The long cover of a linear axis sags and can swing sideways. This piece rides on the moving table and steadies it from below.

Requirements, with heights from the table's top face:
- Table face 38 mm long, with two M3 threads 20 mm apart on the line of travel.
- The cover has a groove along its underside, 10.6 mm wide. Its aluminium side walls begin at 2.5 mm and its roof is at 7.0 mm.
- The cover is slid on lengthwise over this piece; its screws are then tightened from above, through the cover.
- Sliding speed up to 1,875 mm/s, dry, indoors.
- Load about 5 N from the cover's sag, and some 20 N when a hand rests on it.
- 1,500 a year.

Dry sliding on aluminium at nearly 2 m/s under a light load suits acetal. The piece is a small block with two stepped holes, so it is milled and needs no mould.

It is 10 mm wide in the 10.6 mm groove, so the cover can swing only 0.3 mm to either side. At 6.7 mm high it stays 0.3 mm under the roof and touches only when the cover sags. The length is 32 mm, within the table's face.

The screw heads must never scrape the cover. They sit in 6 mm counterbores 3.5 mm deep, which puts a 3 mm head 0.5 mm below the top and leaves 3.2 mm of plastic under it. The four upright corners are chamfered 1.5 mm, so the groove finds its way on when the cover is slid over.

CAD program (build123d, mm):

```python
"""Lid shoe."""

from typing import NamedTuple
from build123d import *

SHOE_L, SHOE_W, SHOE_H, SHOE_PITCH, SHOE_SEAT, SHOE_NOSE = 32, 10, 6.7, 20, 3.2, 1.5
DOWEL_SLACK = 0.5  # a slotted hole is milled this much longer than wide; this part has none
LEAD_IN = 0.4
PITCH = {3: 0.5, 4: 0.7, 5: 0.8, 6: 1}
CLEAR = {3: 3.4, 4: 4.5, 5: 5.5, 6: 6.6}
UP = (0, 0, 1)
BACK = (0, 1, 0)
RIGHT = (1, 0, 0)
HANGING = (Align.CENTER, Align.CENTER, Align.MAX)


class Holes(NamedTuple):
    name: str
    out: tuple  # the way their mouths face
    mouths: list
    d: float
    depth: float
    kind: str = "drill"  # drill, tap, ream or flat (a counterbore)
    through: bool = False
    slot: tuple = None  # the way in which a hole of reamed width is milled longer

    @property
    def core_d(self):
        return round(self.d - {"tap": PITCH.get(self.d), "ream": 0.2 if self.d < 13 else 0.5}.get(self.kind, 0), 2)

    @property
    def core_depth(self):
        return self.depth + (0 if self.through else {"tap": 3 * PITCH.get(self.d, 0), "ream": 1}.get(self.kind, 0))


def row(pitch, count, middle=0):
    return [middle + pitch * (k - (count - 1) / 2) for k in range(count)]


SHOE_HOLES = [
    Holes("counterbores", UP, [(x, 0, SHOE_H) for x in row(SHOE_PITCH, 2)], 6, SHOE_H - SHOE_SEAT, "flat"),
    Holes("shoe screws", UP, [(x, 0, SHOE_SEAT) for x in row(SHOE_PITCH, 2)], CLEAR[3], SHOE_SEAT, through=True),
]


def facing(at, way):
    """A place whose z points that way."""
    return Location(Plane(origin=at, x_dir=BACK if way[0] else RIGHT, z_dir=way))


def dowel_slot(plane, width):
    with BuildSketch(plane) as slot:
        SlotCenterToCenter(DOWEL_SLACK, width)
    return slot.sketch


def drill(patterns):
    for holes in patterns:
        with Locations(*[facing(at, holes.out) for at in holes.mouths]):
            Cylinder(holes.d / 2, holes.depth, align=HANGING, mode=Mode.SUBTRACT)
            if holes.kind == "ream":
                Cone(holes.d / 2, holes.d / 2 + LEAD_IN, LEAD_IN, align=HANGING, mode=Mode.SUBTRACT)
            if holes.core_depth > holes.depth:
                Cylinder(holes.core_d / 2, holes.core_depth, align=HANGING, mode=Mode.SUBTRACT)
        if holes.slot:
            mouth = Plane(origin=holes.mouths[0], x_dir=holes.slot, z_dir=holes.out)
            extrude(dowel_slot(mouth, holes.d), -holes.depth, mode=Mode.SUBTRACT)
            extrude(dowel_slot(mouth, holes.d + 2 * LEAD_IN), -LEAD_IN, taper=45, mode=Mode.SUBTRACT)


def shoe_outline():
    with BuildSketch() as outline:
        Rectangle(SHOE_L, SHOE_W)
        chamfer(outline.vertices(), SHOE_NOSE)
    return outline.sketch


with BuildPart() as shoe:
    extrude(shoe_outline(), SHOE_H)
    drill(SHOE_HOLES)

result = shoe.part
```
